- Holds a rover's wheel motor on a steel arm, 20 square, and slides 2.5 each way along it to tighten the belt.
- Datum: the centre of the arm's top end; y up the arm, z out toward the wheel.
- Arm: a 9 mm hole along z at y = -8. An 8 mm pin at y = -24 stands out to z = 22, with an M4 thread along y at z = 16.5.
- Motor: axis at y = 64.5, mounting face at z = -2, base 49 across, four M3 on a 25 circle; up to 75 °C. Its leads pass inboard to a driver behind it, with holes 37 x 33 apart.
- M4 bolts to an opposite plate, whose near face is at z = 44, at (±25.9, 36), (±45, -22) and (±43, 3), and through the arm at (0, -8). That plate also carries the outer end of the motor's pulley, on an axle.
- A cable saddle lies on the inboard face, with a 2.9 tapping screw at (0, 14).
- The belt pulls 170 N down the arm at z = 31.5.
- Mud. 8 a year.

At 75 °C PETG would be close to softening, so this plate is printed in ASA. It lies on its inboard face, which puts the belt's pull along the layers.

The plate is 10 thick. A ring 2 high round the motor's base takes the motor's share of the belt's pull, and the opposite plate takes the rest at the pulley's outer end, so the four screws only clamp.

The pull acts 31.5 off the arm's centreline: 170 N x 31.5 mm = 5.4 N m of tipping. A neck below the plate and a pillar on it form a socket that grips about 45 of the arm, which brings the force at its ends down to about 120 N. The socket is 2.5 deeper than the arm needs, for the slide.

A slot clears the pin. A screw up through the neck draws on the pin's thread and lifts the plate against the belt; a bolt through the arm's 9 mm hole then locks it. A slot at the motor's upper edge lets its leads through, and pilot holes take the driver's screws and the saddle's.

CAD program (CadQuery, mm):

```python
"""Inner plate. Carries the motor, and slides on the arm by its socket.

y = 0 is the plate's lower edge, 32 below the arm's top end at mid-slide; x and z are as in the brief.
"""

import math
import cadquery as cq

PLAY = 0.2  # a side, in printed sockets
TUBE = 20
ARM_TOP = 270
CLEAR_3 = 3.4
CLEAR_4 = 4.5
PILOT = 2.3
HEAD_UP, HEAD_W, HEAD_H, HEAD_CORNER = 238, 108, 133, 12
PLATE_T, PLATE_EDGE = 10, 3
INNER_FACE, OUTER_FACE = -12, 54
GAP_START, GAP_END = INNER_FACE + PLATE_T, OUTER_FACE - PLATE_T
NECK_W, NECK_DROP, NECK_END, PILLAR_W, PILLAR_TOP = 40, 13.5, 28, 30, 38
HEAD_SLIDE = 2.5  # each way on the arm, which gives a belt path of 1095.6 to 1104.9
JACK_Y = 8
JACK_Z = 16.5
JACK_PIN = 8
MOTOR_Y, IDLER_Y, CENTRE_BOLT = 96.5, 68, 24
SIDE_BOLTS = [(45, 10), (43, 35)]
MOTOR_BASE = 49
MOTOR_PCD = 25
MOTOR_SUNK = 4.5
MOTOR_RING = (54, 2)
IDLER_D = 24
LEAD_SLOT, LEAD_SLOT_SIZE = (0, 123), (30, 9)  # for the motor's leads
DRIVER_HOLES = (37, 33)
SADDLE_SCREW = (0, 46)
PITCH = 5
MOTOR_TEETH = 16
BELT_BACK = 1.17
MOTOR_PITCH_R = MOTOR_TEETH * PITCH / math.tau
IDLER_PITCH_R = IDLER_D / 2 + BELT_BACK
IDLER_X = MOTOR_PITCH_R + IDLER_PITCH_R  # the belt rises straight to the motor pulley


def socket(width, height, depth, lead=0.6):
    """A socket for a tube, from z = 0 down, with its lead-in."""
    w, h = width + 2 * PLAY, height + 2 * PLAY
    room = cq.Workplane("XY").rect(w, h).extrude(-depth)
    lead_in = (
        cq.Workplane("XY")
        .rect(w + 2 * lead, h + 2 * lead)
        .workplane(offset=-lead)
        .rect(w, h)
        .loft()
    )
    return room.union(lead_in)


def countersunk(head, hole, depth):
    """A countersunk hole, from z = 0 down."""
    return (
        cq.Workplane("XZ")
        .polyline([
            (0, 0),
            (head / 2, 0),
            (hole / 2, -(head - hole) / 2),
            (hole / 2, -depth),
            (0, -depth),
        ])
        .close()
        .revolve(360, (0, 0, 0), (0, 1, 0))
    )


def plate_outline():
    return (
        cq.Workplane("XY", origin=(0, 0, INNER_FACE))
        .moveTo(-HEAD_W / 2, 0)
        .lineTo(HEAD_W / 2, 0)
        .lineTo(HEAD_W / 2, HEAD_H - HEAD_W / 2)
        .threePointArc((0, HEAD_H), (-HEAD_W / 2, HEAD_H - HEAD_W / 2))
        .close()
    )


BLOCK_HOLES, IDLER_BOLTS = ([(s * x, y) for x, y in places for s in (-1, 1)] for places in (SIDE_BOLTS, [(IDLER_X, IDLER_Y)]))
PLATE_BOLTS = BLOCK_HOLES + IDLER_BOLTS
WASHER_3 = (3.2, 7, 0.5)

inner = cq.Workplane("XY", origin=(0, 0, INNER_FACE))

plate = (
    plate_outline()
    .extrude(PLATE_T)
    .edges("|Z and <Y").fillet(HEAD_CORNER)
    .faces(">Z").edges().fillet(PLATE_EDGE)
    .faces("<Z").edges().chamfer(PLATE_EDGE / 2)
)

neck = (
    cq.Workplane("XY", origin=(0, -NECK_DROP / 2 + 2, INNER_FACE))
    .rect(NECK_W, NECK_DROP + 4)
    .extrude(NECK_END - INNER_FACE)
    .edges("|Z").fillet(3)
)
pillar = (
    cq.Workplane("XY", origin=(0, PILLAR_TOP / 2 + 1, INNER_FACE))
    .rect(PILLAR_W, PILLAR_TOP - 2)
    .extrude(TUBE / 2 + 4 - INNER_FACE)
    .edges("|Z").fillet(2)
)
boss = (
    cq.Workplane("XY", origin=(0, CENTRE_BOLT, INNER_FACE))
    .circle(7)
    .extrude(GAP_END - INNER_FACE)
)
plate = plate.union(neck).union(pillar).union(boss)

arm_room = (
    socket(TUBE, TUBE, ARM_TOP - HEAD_UP + NECK_DROP + HEAD_SLIDE)
    .rotate((0, 0, 0), (1, 0, 0), 90)
    .translate((0, -NECK_DROP, 0))
)
jack_hole = (
    cq.Workplane("XZ", origin=(0, -NECK_DROP, JACK_Z))
    .circle(CLEAR_4 / 2)
    .extrude(-(NECK_DROP + JACK_Y))
)
# room for the jack pin
jack_room = (
    cq.Workplane("XY", origin=(0, JACK_Y, 0))
    .slot2D(2 * HEAD_SLIDE + JACK_PIN + 2 * PLAY, JACK_PIN + 2 * PLAY, 90)
    .extrude(NECK_END)
)
plate = plate.cut(arm_room).cut(jack_hole).cut(jack_room)

# a ring locates the motor's base, and takes its share of the belt's pull
ring = (
    cq.Workplane("XY", origin=(0, MOTOR_Y, GAP_START))
    .circle(MOTOR_RING[0] / 2)
    .extrude(MOTOR_RING[1])
)
base_room = countersunk(MOTOR_BASE + 1.4, MOTOR_BASE + PLAY, MOTOR_RING[1]).translate(
    (0, MOTOR_Y, GAP_START + MOTOR_RING[1])
)
plate = plate.union(ring).cut(base_room)

bolts = (
    inner.pushPoints(PLATE_BOLTS + [(0, CENTRE_BOLT)])
    .circle(CLEAR_4 / 2)
    .extrude(GAP_END - INNER_FACE)
)
lead_slot = (
    cq.Workplane("XY", origin=(*LEAD_SLOT, INNER_FACE))
    .slot2D(*LEAD_SLOT_SIZE)
    .extrude(PLATE_T + MOTOR_RING[1])
)
plate = plate.cut(bolts).cut(lead_slot)

# the motor's screws
plate = (
    plate.copyWorkplane(cq.Workplane(cq.Plane((0, MOTOR_Y, INNER_FACE), (1, 0, 0), (0, 0, -1))))
    .polarArray(MOTOR_PCD / 2, 45, 360, 4)
    .cboreHole(CLEAR_3, WASHER_3[1] + 2 * PLAY, MOTOR_SUNK)
)

motor_centre = cq.Workplane("XY", origin=(0, MOTOR_Y, INNER_FACE))
shaft_hole = motor_centre.circle(6).extrude(PLATE_T)
driver_holes = (
    cq.Workplane("XY", origin=(0, MOTOR_Y, INNER_FACE))
    .rarray(*DRIVER_HOLES, 2, 2)
    .circle(PILOT / 2)
    .extrude(PLATE_T)
)
saddle_hole = (
    cq.Workplane("XY", origin=(*SADDLE_SCREW, INNER_FACE))
    .circle(PILOT / 2)
    .extrude(PLATE_T)
)
plate = plate.cut(shaft_hole).cut(driver_holes).cut(saddle_hole)

result = plate
```
